The rear disc of a centrifugal fan wheel joins nine blades to an external-rotor motor and turns at up to 1500 rpm in clean, dry air. The rotor passes through it with a diameter of 102 mm and offers a flat seat with six M4 threads on a 118 mm circle, the first at 45°. The blades are 2 mm aluminium sheet, curved to an inner radius of 260 mm about points 154 mm from the axis; each has a tab 2 mm high over 28° to 33° of its arc, counted from the line through that point and the axis, and is welded on. The front shroud is 355 mm across. Each blade pulls outward with about 130 N, shared with the shroud. The wheel is balanced later. 600 wheels a year.

The disc must centre the wheel and place the blades; strength is no issue. At 1500 rpm the rim runs at 28 m/s, and ρv² is only 2 MPa.

I use 2 mm aluminium 5052-H32, the same thickness as the blades, so both heat evenly under TIG. It is light on the motor's bearings. Laser cutting gives every feature in one setting, which keeps bore, holes and slots true to each other.

The bore is 102.2 mm. It centres on the rotor with 0.1 mm of play all round, and the six 4.5 mm screw holes only clamp.

Nine curved slots take the blade tabs with 0.1 mm of play, so the blades stand in place for welding without a protractor. The outside is 355 mm, flush with the shroud.

CAD program (CadQuery, mm):

```python
"""Back plate."""

from math import degrees
import cadquery as cq

THICK = 2
CLEAR = {3: 3.4, 4: 4.5, 5: 5.5, 6: 6.6}
ROTOR_D = 102
ROTOR_PCD = 118
ROTOR_SCREWS = 6
WHEEL_D = 355
BLADES = 9
BLADE_R = 260
BLADE_CENTRE = 154
TAB_ARC = (28, 33)


def blade_strip(arc, height, play=0):
    """A stretch of a blade's curve, about the wheel's axis."""
    return (
        cq.Workplane("XZ")
        .moveTo(BLADE_R - play, 0)
        .rect(THICK + 2 * play, height, centered=False)
        .revolve(arc[1] - arc[0] + 2 * degrees(play / BLADE_R), (0, 0), (0, 1))
        .rotate((0, 0, 0), (0, 0, 1), arc[0] - degrees(play / BLADE_R))
        .translate((-BLADE_CENTRE, 0, 0))
    )


plate = (
    cq.Workplane("XY")
    .circle(WHEEL_D / 2)
    .circle(ROTOR_D / 2 + 0.1)
    .extrude(THICK)
    .faces(">Z")
    .workplane(origin=(0, 0, 0))
    .polarArray(ROTOR_PCD / 2, 45, 360, ROTOR_SCREWS)
    .hole(CLEAR[4])
)

tab_slot = blade_strip(TAB_ARC, THICK, play=0.1)
for k in range(BLADES):
    plate = plate.cut(tab_slot.rotate((0, 0, 0), (0, 0, 1), 360 * k / BLADES))

result = plate
```
